The elbow of a robot forearm houses one gearbox and carries four motors. It rides on a 700 mm arm, so weight matters. Origin: elbow axis (y) crossing forearm axis (x); z up; mm.

- Gearbox lid: face at y −85. Wheels inside: 159 across at the origin, 81 and 75 on the pinion shafts.
- Elbow bearing, 85 outside: back at y −53, entered from +y.
- Pinion bearings, 35 × 11.75: open at y −31, at x, z (−43.2, −81.2) and (−89.3, −97.1).
- Elbow motor: y −9, at (−134.3, −96.3); pilot 80, four M6 on 96.
- Forearm neck: x 116. Shaft seal 35 on the axis; bearing 22 at y 68.
- Roll motor, from behind: x 100, at y 68, z 42; pilot 46 with O-ring, four M5 on 68.
- Rear: x −90; shaft bearing 37 on the axis, three posts for a motor plate.
- Plastic cover: seam at y −56.
- User panel: outside, at y −80, centred at x −240, z 84; window 28 × 66, four M4 on 40 × 80.
- Cable clips, M5: one at y −80, x −160, z 100; one on a post at x −78, y 46, z −38.
- Peak torque 682 N m; gearbox to 80 °C.
- 1,000 a year.

One piece has to relate two crossing axes, so I cast the gear case, a cover tray and two bulkheads together. Aluminium A356 saves weight at the arm's end. Sand casting with two cores, one for the tray and one for the gear room, forms the hollows.

The gear case wall is about 14 mm thick, enough for the lid's M5 threads. The front bulkhead is 16 mm at the roll motor and about 20 mm nearer the gear case, as it carries the neck and that motor; the rear one is 14 to 16 mm, and 12 mm only under a cable clip's post. The tray needs only 7 mm.

Aluminium grows away from steel bearings. At 85 mm and 60 K warmer the gap is 85 × 60 × 0.000011 = 0.056 mm. I bore that seat 0.05 mm under size, and the 35 mm seats 0.025 mm, so that with the bearings' normal fit they still grip.

The roll motor enters from behind, so its bore has a 1 mm lead-in at 30° there for the O-ring.

CAD program (FreeCAD, mm):

```python
"""Elbow housing. Axis 3 is the elbow's and axis 4 the forearm's; motor 3 is the elbow motor and motor 4 the roll motor."""

import math

import FreeCAD as App
import Part
from FreeCAD import Vector


def polar(radius, angle, about=(0, 0)):
    return about[0] + radius * math.cos(math.radians(angle)), about[1] + radius * math.sin(math.radians(angle))


def bolt_circle(diameter, count, first=0, about=(0, 0)):
    return [polar(diameter / 2, first + 360 * k / count, about) for k in range(count)]


def oblong(u0, u1, v0, v1, r):
    """An outline is a list of circles (u, v, radius), anticlockwise, joined by tangents; a negative radius is hollow."""
    return [(u1 - r, v1 - r, r), (u0 + r, v1 - r, r), (u0 + r, v0 + r, r), (u1 - r, v0 + r, r)]


def square(spot, side, r):
    return [(*p, r) for p in bolt_circle((side - 2 * r) * math.sqrt(2), 4, 45, spot)]


def blend(a, b, r):
    """The hollow between two neighbouring circles of an outline."""
    far, to_a, to_b = math.dist(a[:2], b[:2]), a[2] + r + 0.2, b[2] + r + 0.2
    way = math.atan2(b[1] - a[1], b[0] - a[0]) - math.acos((far ** 2 + to_a ** 2 - to_b ** 2) / (2 * far * to_a))
    return (*polar(to_a, math.degrees(way), a), -r)


def normals(circles):
    """The way that each straight of an outline looks, in degrees."""
    return [math.degrees(math.atan2(b[1] - a[1], b[0] - a[0]) - math.acos((a[2] - b[2]) / math.dist(a[:2], b[:2]))) for a, b in zip(circles, circles[1:] + circles[:1])]


def train(meshes, ways):
    """The shafts of a spur train, from the output to the motor."""
    spots = [(0, 0)]
    for (module, pinion, wheel), way in zip(meshes, ways):
        spots.append(polar(module * (pinion + wheel) / 2, way, spots[-1]))
    return spots


CENTRE = [(0, 0)]
DRAFT, STOCK, LEAD_IN = 1.5, 3, 0.5
BACK_CHAMFER = dict(length=1, angle=30)  # leads an O-ring into the far end of a bore
ALLOY_FIT = 0.05  # the elbow bearing's seat is so much under size, and the pinion bearings' seats half as much: they grip up to 85 C
PITCH = {5: 0.8, 6: 1}
BEARINGS = {"32912": (60, 85, 17), "30202": (15, 35, 11.75)}  # bore, outside, width
SEALS = {20: (20, 35, 7)}
DOWEL_D, DOWEL_L = 6, 16
PIN_FIT = 0.02  # a hole that must keep its pin is so much under size
ELBOW_MOTOR = dict(circle=96, screw=6, pilot=80, shaft=19)
ROLL_MOTOR = dict(circle=68, screw=5, pilot=46)
PILOT_H = 6
ELBOW = dict(meshes=((2, 14, 78), (1.25, 15, 63), (1, 16, 74)), small="30202", under=ALLOY_FIT / 2,  # a mesh: module, pinion, wheel
             lid=51, floor=105, motor_face=127, motor=ELBOW_MOTOR, cups=(47, 83), boss=79, wall=113)
CUP_RELIEF = 1.5  # behind a pinion's bearing: room for its cage, for grease and for a puller


def motor_screws(motor, spot):
    return bolt_circle(motor["circle"], 4, 45, spot)


# A cut is (name, how, axis, top, floor, d, spots): machined from level top to level floor

def case_cuts(box, axis, zero, shafts):
    """The seats in the half of a gearbox that carries the motor."""
    motor, floor, face = box["motor"], zero + box["floor"], zero + box["motor_face"]
    _, d, width = BEARINGS[box["small"]]
    return [("pinion bearing seats", "seat", axis, floor, floor + width, d - box["under"], shafts[1:3]),
            ("reliefs behind the cups", "bore", axis, floor + width, floor + width + CUP_RELIEF, d - 6, shafts[1:3]),
            ("way for the motor pinion", "bore", axis, floor, face - PILOT_H, motor["shaft"] + 4, shafts[3:]),
            ("motor pilot", "seat", axis, face, face - PILOT_H - 0.5, motor["pilot"], shafts[3:]),
            ("motor screws", "tap", axis, face, face - 2 * motor["screw"] - 2, motor["screw"], motor_screws(motor, shafts[3]))]


def dowel_cut(axis, face, into, spots):
    return ("dowel holes", "ream", axis, face, face + into * (DOWEL_L / 2 + 0.5), DOWEL_D - PIN_FIT, spots)


HUB3_Y = -136
WAYS3 = (242, 199, 179)
SHAFTS3 = train(ELBOW["meshes"], WAYS3)
SEAM_Y = -56
TRAY_Y = -80
ELBOW_LID_Y = HUB3_Y + ELBOW["lid"]
ELBOW_WALL_Y = HUB3_Y + ELBOW["wall"]
MOTOR3_Y = HUB3_Y + ELBOW["motor_face"]
ELBOW_R, CASE3_WALL, TRAY_WALL = 96, 14, 7
CASE3 = [(0, 0, ELBOW_R), blend((0, 0, ELBOW_R), (*SHAFTS3[3], 48), 24), (*SHAFTS3[3], 48), (*SHAFTS3[2], 56), (*SHAFTS3[1], 59)]
DRUM_SCREWS = [polar(89.5, a) for a in range(-40, 181, 20) if a]
LOBE_SCREWS = [polar(41.5, a, SHAFTS3[3]) for a in (85, 170, 250)] + [polar(49.5, 275, SHAFTS3[2]), polar(52.5, 305, SHAFTS3[1])]
ELBOW_LID_SCREWS = DRUM_SCREWS + LOBE_SCREWS
ELBOW_DOWELS = [polar(89.5, 50), polar(89.5, 170)]
HOOD = [(101, 112, 14), (-326, 134, 20), (-338, 4, 16), (-216, -32, -20), (-120, -134, 16), (-14, -126, 40), (101, -104, 14)]
POD = [(-84, -8, 16), (-246, -4, 16), (-204, -110, 18), (-158, -152, 20), (-70, -152, 20)]
SWELL = [(-176, -116, 54)]
RIMS = (HOOD, POD, SWELL)
HOOD_SCREWS, EAR_R = [(-336.5, 130), (-342.5, 18), (-229, -67), (-116, -162), (54, -128), (50, 121), (-100, 131)], 8.5
WEB_Y = -66  # the housing's plate, from which the drum of axis 3 stands out
TRAY = [(-130, 119, 20), *HOOD[1:3], (-150, 8, 20)]
FRONT_X, FRONT_T, REAR_X, REAR_T = 116, 16, -90, 12  # the two bulkheads
FRONT = [(68, 32, 52), (-56, 60, 28), (-56, -58, 28), (68, -30, 52)]
ROLL, WAYS4 = ((1, 13, 123), (1, 12, 72)), (0, 90)  # axis 4
SHAFTS4 = train(ROLL, WAYS4)
NECK_SCREWS = [polar(73.5, a) for a in range(70, 291, 55)] + [polar(51, a, SHAFTS4[1]) for a in (-52, 52)]
NECK_DOWELS = [polar(73.5, 150), polar(73.5, 262)]
POSTS = [(24, 82), (-14, -42), (50, -14)]
LEAD_CLIP = (-160, 100)
ELBOW_CLIP = (46, -38)
USER = dict(spot=(-240, 84), window=(28, 66), screws=[(u, v) for u in (-20, 20) for v in (-40, 40)])
USER_SCREWS = [(USER["spot"][0] + u, USER["spot"][1] + v) for u, v in USER["screws"]]
ELBOW_HOUSING_CUTS = [
    ("lid face", "face", "Y", ELBOW_LID_Y - STOCK, ELBOW_LID_Y, 63, [oblong(-188, 98, -160, 98, 40)]),
    ("seat of motor 3", "pocket", "Y", MOTOR3_Y + STOCK + 1, MOTOR3_Y, 20, square(SHAFTS3[3], 96, 11)),
    *case_cuts(ELBOW, "Y", HUB3_Y, SHAFTS3),
    ("hub bearing seat", "seat", "Y", ELBOW_WALL_Y, HUB3_Y + ELBOW["cups"][1], BEARINGS["32912"][1] - ALLOY_FIT, CENTRE),
    ("way for the hub", "bore", "Y", HUB3_Y + ELBOW["cups"][1], HUB3_Y + ELBOW["boss"] - 1, 77, CENTRE),
    ("lid screws", "tap", "Y", ELBOW_LID_Y, ELBOW_LID_Y + 12, 5, ELBOW_LID_SCREWS),
    dowel_cut("Y", ELBOW_LID_Y, 1, ELBOW_DOWELS),
    ("lead clip", "tap through", "Y", TRAY_Y, TRAY_Y + TRAY_WALL + 1, 5, [LEAD_CLIP]),
    ("user window", "pocket", "Y", TRAY_Y, TRAY_Y + TRAY_WALL + 1, 12, oblong(*(s + way * w / 2 for s, w in zip(USER["spot"], USER["window"]) for way in (-1, 1)), 7)),
    ("user panel screws", "tap through", "Y", TRAY_Y, TRAY_Y + TRAY_WALL + 1, 4, USER_SCREWS),
    ("cover screws", "tap", "Y", SEAM_Y, SEAM_Y - 13, 6, HOOD_SCREWS),
    ("face for the clip post", "pocket", "Y", 61, 36, 20, oblong(REAR_X + REAR_T, REAR_X + REAR_T + 21, -64, -21, 10.4)),
    ("seat of motor 4", "pocket", "Y", 121, 6, 20, oblong(FRONT_X - FRONT_T - 21, FRONT_X - FRONT_T, -100, 110, 10.4)),
    ("neck face", "face", "X", FRONT_X + 8, FRONT_X, 63, [oblong(-88, 124, -90, 100, 20)]),
    ("shaft seal seat", "seat", "X", FRONT_X, FRONT_X - 24, SEALS[20][1], CENTRE),
    ("pinion bearing seat", "seat", "X", FRONT_X, FRONT_X - 7, 22, SHAFTS4[1:2]),
    ("relief under the bearing", "spot", "X", FRONT_X - 7, FRONT_X - 8, 17, SHAFTS4[1:2]),
    ("pilot of motor 4", "seat", "X", FRONT_X, FRONT_X - FRONT_T - 1, ROLL_MOTOR["pilot"], SHAFTS4[2:]),
    ("lead-in for the O-ring of motor 4", "back chamfer", "X", FRONT_X - FRONT_T + BACK_CHAMFER["length"], FRONT_X - FRONT_T, ROLL_MOTOR["pilot"], SHAFTS4[2:]),
    ("screws of motor 4", "tap through", "X", FRONT_X, FRONT_X - FRONT_T, ROLL_MOTOR["screw"], motor_screws(ROLL_MOTOR, SHAFTS4[2])),
    ("neck screws", "tap", "X", FRONT_X, FRONT_X - 11.5, 6, NECK_SCREWS[:4]),
    ("neck screws", "tap through", "X", FRONT_X, FRONT_X - FRONT_T, 6, NECK_SCREWS[4:]),
    dowel_cut("X", FRONT_X, -1, NECK_DOWELS),
    ("rear face", "pocket", "X", REAR_X - 6, REAR_X, 20, oblong(-22, 68, -49.5, 102, 10.4)),
    ("shaft bearing seat", "seat", "X", REAR_X, REAR_X + 9.5, 37, CENTRE),
    ("way for the shaft", "bore", "X", REAR_X + 9.5, REAR_X + 18, 31, CENTRE),
    ("clip post", "tap through", "X", REAR_X, REAR_X + REAR_T, 5, [ELBOW_CLIP]),
    ("posts", "tap", "X", REAR_X, REAR_X + 20, 6, POSTS),
]
HOOD_HOLES = ("holes of the cover screws", "drill", "Y", SEAM_Y, TRAY_Y, 5, HOOD_SCREWS)


def point(axis, spot, level):
    u, v = spot[:2]
    return Vector(*{"X": (level, u, v), "Y": (u, level, v)}[axis])


def on(axis, spot, level, way=1):
    """A place whose z runs along the axis (way: 1 or -1)."""
    turn = App.Rotation(point(axis, (1, 0), 0), Vector(), point(axis, (0, 0), way), "ZXY")
    return App.Placement(point(axis, spot, level), turn)


def tangents(circles, grow=0):
    """For each circle of an outline: where its arc begins, its middle, and where it ends."""
    circles = [(u, v, r + grow) for u, v, r in circles]
    ways, arcs = normals(circles), []
    for c, start, end in zip(circles, ways[-1:] + ways, ways):
        sweep = (end - start) % 360 if c[2] > 0 else -((start - end) % 360)
        arcs.append([polar(c[2], start + sweep * part, c) for part in (0, 0.5, 1)])
    return arcs


def outline(circles, axis, level, grow=0):
    arcs = [[point(axis, p, level) for p in arc] for arc in tangents(circles, grow)]
    edges = []
    for a, b in zip(arcs, arcs[1:] + arcs[:1]):
        edges += [Part.Arc(*a).toShape(), Part.LineSegment(a[2], b[0]).toShape()]
    return Part.Wire(edges)


def round_end(solid, way, radius):
    end = max(solid.Faces, key=lambda face: face.CenterOfMass.dot(way))
    return solid.makeFillet(radius, end.Edges)


def drafted(circles, axis, start, end, edge=0, grow=0, draft=DRAFT):
    """A pad that narrows from start to end, with its far edge rounded."""
    shrink = abs(end - start) * math.tan(math.radians(draft))
    if len(circles) == 1:
        r = circles[0][2] + grow
        solid = Part.makeCone(r, r - shrink, abs(end - start))
        solid.Placement = on(axis, circles[0], start, math.copysign(1, end - start))
    else:
        solid = Part.makeLoft([outline(circles, axis, start, grow), outline(circles, axis, end, grow - shrink)], True, True)
    return round_end(solid, point(axis, (0, 0), end - start), edge) if edge else solid


def spun(points, place):
    """A solid of revolution through (radius, level), about the z of its place."""
    half_section = Part.Face(Part.makePolygon([Vector(u, 0, v) for u, v in points + points[:1]]))
    solid = half_section.revolve(Vector(0, 0, 0), Vector(0, 0, 1), 360)
    solid.Placement = place
    return solid


def drilled_depth(how, d, depth):
    """Diameter and depth of the hole under a tap or reamer."""
    return (round(d - 0.2, 1), depth + 1) if how == "ream" else (d - PITCH[d], depth + 2.5 * PITCH[d])


def removed(cut):
    """What a machining feature takes away."""
    _, how, axis, top, floor, d, spots = cut
    way, depth, r = math.copysign(1, top - floor), abs(top - floor), d / 2
    if how in ("face", "pocket"):
        return [Part.Face(outline(area, axis, floor)).extrude(point(axis, (0, 0), way * (depth + 0.5)))
                for area in (spots if how == "face" else [spots])]
    if how in ("tap", "ream"):
        core, bottom = drilled_depth(how, d, depth)
        shape = [(0, 0.2), (r, 0.2), (r, -depth), (core / 2, -depth), (core / 2, -bottom), (0, -bottom - 0.18 * core)]
    elif how == "seat":
        shape = [(0, 0.2), (r + LEAD_IN + 0.2, 0.2), (r, -LEAD_IN), (r, -depth), (0, -depth)]
    elif how == "back chamfer":
        flare = math.tan(math.radians(BACK_CHAMFER["angle"]))
        shape = [(0, 0.2), (r - 0.2 * flare, 0.2), (r + (depth + 0.2) * flare, -depth - 0.2), (0, -depth - 0.2)]
    else:
        shape = [(0, 0.2), (r, 0.2), (r, -depth), (0, -depth)]
    return [spun(shape, on(axis, spot, top, way)) for spot in spots]


def machine(part, cuts):
    """Cuts the listed features from the part."""
    for cut in cuts:
        part = part.cut(removed(cut))
    return part


def elbow_bosses():
    """What stands on the web: the gear case of axis 3 with its screw bosses, the seat of its motor, and the rear bulkhead."""
    floor, bulkhead = HUB3_Y + ELBOW["floor"], oblong(REAR_X - 5.5, REAR_X + REAR_T + 5, -48.5, 94, 8)
    return [drafted(CASE3, "Y", SEAM_Y, ELBOW_LID_Y - STOCK, grow=0.8), drafted(CASE3, "Y", SEAM_Y, ELBOW_WALL_Y, grow=0.8, edge=8),
            drafted(CASE3, "Y", WEB_Y + 1, WEB_Y - 7, grow=7, draft=45),
            *(drafted([(*spot, 10.5)], "Y", SEAM_Y - 2, ELBOW_LID_Y - STOCK) for spot in LOBE_SCREWS),
            drafted(square(SHAFTS3[3], 92, 12), "Y", SEAM_Y - 2, MOTOR3_Y + STOCK), drafted(bulkhead, "Y", SEAM_Y - 2, 60, edge=4),
            *(drafted(web, "Y", SEAM_Y - 2, ELBOW_WALL_Y - 2, edge=3) for web in (oblong(60, FRONT_X - 8, -58, 58, 8), oblong(REAR_X, -20, 50, 90, 8))),
            *(drafted([(*spot, 28)], "Y", floor + 1, floor + 18, edge=4) for spot in SHAFTS3[1:3])]


def elbow_housing_casting():
    section = [(95, SEAM_Y), (96, -90), (121, -90), (122, SEAM_Y), (118, 125), (98.5, 125)]
    section = Part.Face(Part.makePolygon([Vector(x, y, -120) for x, y in section + section[:1]]))
    casting = Part.Face(outline(FRONT, "X", 85)).extrude(Vector(45, 0, 0))
    casting = casting.common(section.extrude(Vector(0, 0, 240)))
    casting = casting.fuse([drafted(rim, "Y", SEAM_Y, WEB_Y, edge=6) for rim in RIMS])
    casting = casting.fuse(drafted(TRAY, "Y", SEAM_Y, TRAY_Y, edge=11, grow=0.6))
    casting = casting.fuse(drafted([(96, 72, 14), (0, 0, ELBOW_R - 2), (96, -70, 14)], "Y", SEAM_Y - 2, TRAY_Y, edge=9))  # the drum runs on into the neck
    casting = casting.fuse([drafted([(*spot, EAR_R)], "Y", SEAM_Y - 2, TRAY_Y + 4, edge=3) for spot in HOOD_SCREWS])
    return casting.fuse(elbow_bosses())


def elbow_cores():
    floor = HUB3_Y + ELBOW["floor"]
    tray = drafted(TRAY, "Y", SEAM_Y, TRAY_Y + TRAY_WALL, grow=-TRAY_WALL - 1, edge=4)
    tray = tray.cut([drafted([(*spot, EAR_R)], "Y", TRAY_Y, SEAM_Y + 1) for spot in HOOD_SCREWS])
    gear_space = drafted(CASE3, "Y", ELBOW_LID_Y - STOCK - 1, floor, grow=1 - CASE3_WALL, edge=3)
    gear_space = gear_space.cut(drafted([(0, 0, 49.5)], "Y", floor + 1, HUB3_Y + ELBOW["boss"]))
    return [tray, gear_space]


housing = elbow_housing_casting().cut(elbow_cores())
housing = machine(housing, [HOOD_HOLES, *ELBOW_HOUSING_CUTS])

result = housing.removeSplitter()
Part.show(result)
```
